- Joins a worm wheel to a helical gear, the first step of a power feed. One per machine, 40 a year.
- Stations are from the spindle's axis, positive to the rear.
- Bushes, bore 12: -51 to -35 and 20 to 36. The front one's seat is closed at -51; the rear one is pressed in last.
- Helical gear from -35 to -7 and worm wheel from -7 to 20, both with bore 12 and 4 mm keyways. They are held in place while the shaft goes in from the rear.
- The bushes locate both gears endwise. The shaft itself may float by up to 0.5 each way.
- Torque: 4 kN of feed × 0.3 mm a turn × 28 / 2π = 5.3 N m, taken as 15 with the losses of the worm gear behind it.
- Up to 71 rpm, oiled.

A shaft that has to pass through two gears already in place can't have a shoulder. This one is a plain rod of 11.97, which gives it running play in the bushes, with two keyseats for 4 × 4 × 20 keys.

The keys also keep it in. The rear one ends at 19.5, half a millimetre before the rear bush, and is too high to enter it. Forward, the shaft's end stops against the closed seat after another half millimetre. So it needs no collar or circlip.

The keyseats run from -33 to -13 and from -0.5 to 19.5, each inside its own gear. They are cut in line, so both keys slide through the gears in one push.

A keyseat 2.5 deep leaves a core of 9.5 mm. At 15 N m that sees 16 × 15,000 / (π × 9.5³) = 89 N/mm², which C45 carries without hardening. The ends are turned on bright bar, the keyseats milled and the rod ground for the bushes.

The part in CadQuery (millimetres):

```python
"""Take-off shaft."""

import cadquery as cq

PLAY = 0.05
TIGHT = 0.02
TAKE_OFF_SKEW_FACE = 16
FEED_SHAFT_D = 12
FEED_PLAY = 0.03
FEED_BUSH_L = 16
FEED_SHAFT_X = -27
TAKE_OFF_BUSHES_X, TAKE_OFF_KEYS_X = (FEED_SHAFT_X - TAKE_OFF_SKEW_FACE / 2 - PLAY - FEED_BUSH_L, 20), (-23, 9.5)
TAKE_OFF_X = (TAKE_OFF_BUSHES_X[0] + 0.5, TAKE_OFF_BUSHES_X[1] + FEED_BUSH_L)

# DIN 6885: width and depth in the shaft
KEY_WIDTH, KEY_DEPTH = 4, 2.5
KEY_LENGTH = 20
LEAD = 0.8

ends = TAKE_OFF_X
keys = TAKE_OFF_KEYS_X

shaft = (
    cq.Workplane("XY", origin=(0, 0, ends[0]))
    .circle((FEED_SHAFT_D - FEED_PLAY) / 2)
    .extrude(ends[1] - 0.5 - ends[0])
    .faces("<Z or >Z")
    .edges()
    .chamfer(LEAD)
)

keyseats = (
    cq.Workplane("YZ", origin=(FEED_SHAFT_D / 2 - KEY_DEPTH, 0, 0))
    .pushPoints([(0, z) for z in keys])
    .slot2D(KEY_LENGTH, KEY_WIDTH - TIGHT, 90)
    .extrude(KEY_DEPTH + 1)
)

result = shaft.cut(keyseats)
```
